The breaker truck's chassis needs a cross member at its rear end. It joins two side tubes, 80 high and 40 wide, whose inner faces are 670 apart and whose undersides are level with its own. Take that underside and the truck's centre line as datum. A sprung earthing contact, 3 thick, is screwed up against the underside with two M6 screws at 57.5 and 82.5 to the right; it presses with 200 N and can carry fault current. An interlock rod, 8 wide and 30 high, meets the rear face 324 to the right, 20 to 50 up. If someone forces the crank, it pushes there with 5 kN. Live bars pass 246 above the datum and need 120 of air. One per truck, 300 a year.

The same 80 high and 40 wide section as the sides makes flush corners that are easy to weld, so the member is a rectangular tube sawn square at 670. It ends 166 below the live bars.

The wall is 6 thick. That gives the M6 screws six full turns of thread in the lower wall, where no nut could be reached inside a closed tube. It also backs up the interlock rod: 5,000 N over 8 x 30 is 21 MPa on the face, and the rod strikes only 11 from the welded end, so the tube hardly bends.

The two threads are the only machining. Mild steel welds without preparation. The truck is powder coated as a whole, with the earthing contact's seat masked so that it stays bare.

The part in OpenSCAD (millimetres):

```openscad
// Truck rear member. x = 0 is the truck's centre line; z = 0 is the tube's mid-height, 40 above its underside.

$fn = 96;

FRAME_T = 3;
TUBE_W = 40;
TUBE_H = 80;
TUBE_R = 6;
TAPPED_WALL = 6;
TRUCK_X = 335;
EARTH_STRIP_X = 70;
WIPER_W = 50;
eps = 0.01;

module rounded_rectangle(wide, high, radius) {
    offset(r = radius)
        square([wide - 2 * radius, high - 2 * radius], center = true);
}

// Rectangular tube along x.
module tube(length, wide = TUBE_W, high = TUBE_H, wall = FRAME_T) {
    rotate([90, 0, 90])
        linear_extrude(height = length, center = true)
            difference() {
                rounded_rectangle(wide, high, TUBE_R - FRAME_T + wall);
                rounded_rectangle(wide - 2 * wall, high - 2 * wall, TUBE_R - FRAME_T);
            }
}

module truck_member() {
    difference() {
        tube(2 * TRUCK_X, wall = TAPPED_WALL);
        for (side = [-1, 1])
            translate([EARTH_STRIP_X + side * WIPER_W / 4, 0, -TUBE_H / 2 - eps])
                cylinder(d = 6, h = TUBE_H / 2 + eps);
    }
}

truck_member();
```
